The part carries the magnet ring of a frameless motor and drives a gearbox. The motor propels an underwater vehicle and runs in oil that may pick up a little seawater. It gives 1.4 N·m at 4,500 rpm, with peaks of 2 N·m.

Distances run from the motor housing's front face towards the gearbox:
- 6002 bearings (15 × 32 × 9 mm) at 3 to 12 and 71 to 80 mm
- magnet ring, bore 51 mm and outside 61.8 mm, at 46 to 63 mm; it goes on from the front and is bonded
- stator bore 63 mm, which is the limit for anything that turns inside it
- an opening of 27 mm from 80 to 89 mm
- the gearbox's hollow input, bore 12 mm, at 90 to 116 mm, with a keyway for a 4 × 4 mm key

Four are needed each year.

Seawater in the oil could rust plain steel, so I turn the shaft from 316 bar. Turning also keeps the magnet seat concentric with the bearings, which matters with only 0.6 mm between ring and stator.

Both bearing journals are 15.01 mm, a light press fit, against 19 mm shoulders at 12 and 71 mm. These locate the shaft in both directions.

The magnet seat is 50.97 mm across, which leaves a thin bond line. Behind it a 55 mm collar stops the ring at 63 mm; it is well inside the stator's 63 mm bore. In front of the seat a short cone thickens the 19 mm shaft to 27 mm.

The output end is 11.98 mm across and ends at 111 mm. Its keyway is 4 mm wide, 16 mm long and 2.5 mm deep. At 2 N·m, even a round core of only 9.5 mm would see 12 MPa. The key's straight 12 mm carries 333 N over 18 mm², or 19 MPa.

The model, in build123d:

```python
"""Rotor shaft."""

import functools
from build123d import *

STARBOARD = (1, 0, 0)
AFT = (0, 0, 1)


def facing(point, way, x_dir=None):
    """A place at the point, with its Z along the way."""
    return Location(Plane(point, x_dir=x_dir or (AFT if abs(way[0]) > 0.5 else STARBOARD), z_dir=way))


def radial(angle, r, z):
    """A place on a cylinder about Z: its Z points outward, its X aft."""
    return Rot(0, 0, angle) * facing((r, 0, z), STARBOARD)


def section(points, plane=Plane.XZ):
    """A face through the points; a third number is the radius of the arc that ends at that point."""
    edges = []
    for a, b in zip(points, points[1:] + points[:1]):
        edges += (RadiusArc(a[:2], b[:2], b[2]) if len(b) > 2 else Line(a[:2], b)).edges()
    return plane * Face(Wire(edges))


COVER_SPIGOT = 12
MOTOR_CAN_LENGTH = 86
MOTOR_PILOT = 3
STATOR_STACK = 13
STATOR_SEAT = 61
ROTOR_BORE = 51
MOTOR_WALL = 71  # from the can's mouth to the wall that carries the aft bearing and the gearbox
ROTOR_BEARING = (15, 32, 9, 20.4)
SMALL_KEY = (4, 16, 2.5, 1.8)
K5 = 0.005  # on the radius of each bearing's journal
MOTOR_CAN_END = MOTOR_CAN_LENGTH + MOTOR_PILOT


def keyway(key, shaft_d, z):
    """Place of a key in the top of a shaft: its X along the shaft, its underside on the keyway's floor."""
    return radial(90, shaft_d / 2 - key[2], z)


FRONT_BEARING_Z, ROTOR_Z = COVER_SPIGOT - ROTOR_BEARING[2], STATOR_SEAT - STATOR_STACK - 2
ROTOR_END_Z, SUN_BORE, SUN_END_Z = STATOR_SEAT + 2, 12, MOTOR_CAN_END + 22
ROTOR_JOURNAL = ROTOR_BEARING[0] / 2 + K5
ROTOR_SHAFT_SECTION = [
    (0, FRONT_BEARING_Z), (7, FRONT_BEARING_Z), (ROTOR_JOURNAL, FRONT_BEARING_Z + 0.5), (ROTOR_JOURNAL, COVER_SPIGOT), (9.5, COVER_SPIGOT), (9.5, ROTOR_Z - 4), (13.5, ROTOR_Z),
    (ROTOR_BORE / 2 - 0.5, ROTOR_Z), (ROTOR_BORE / 2 - 0.015, ROTOR_Z + 0.5), (ROTOR_BORE / 2 - 0.015, ROTOR_END_Z), (27.5, ROTOR_END_Z), (27.5, ROTOR_END_Z + 3), (9.5, ROTOR_END_Z + 3), (9.5, MOTOR_WALL),
    (ROTOR_JOURNAL, MOTOR_WALL), (ROTOR_JOURNAL, MOTOR_WALL + ROTOR_BEARING[2] + 1), (SUN_BORE / 2 - 0.01, MOTOR_WALL + ROTOR_BEARING[2] + 2.5), (SUN_BORE / 2 - 0.01, SUN_END_Z - 0.5), (SUN_BORE / 2 - 0.5, SUN_END_Z), (0, SUN_END_Z),
]
ROTOR_KEY = keyway(SMALL_KEY, SUN_BORE, SUN_END_Z - 10)


@functools.cache
def make_rotor_shaft():
    with BuildPart() as shaft:
        revolve(section(ROTOR_SHAFT_SECTION), Axis.Z)
        with BuildSketch(Plane(ROTOR_KEY)):
            SlotOverall(SMALL_KEY[1], SMALL_KEY[0])
        extrude(amount=SMALL_KEY[0], mode=Mode.SUBTRACT)
    return shaft.part


result = make_rotor_shaft()
```
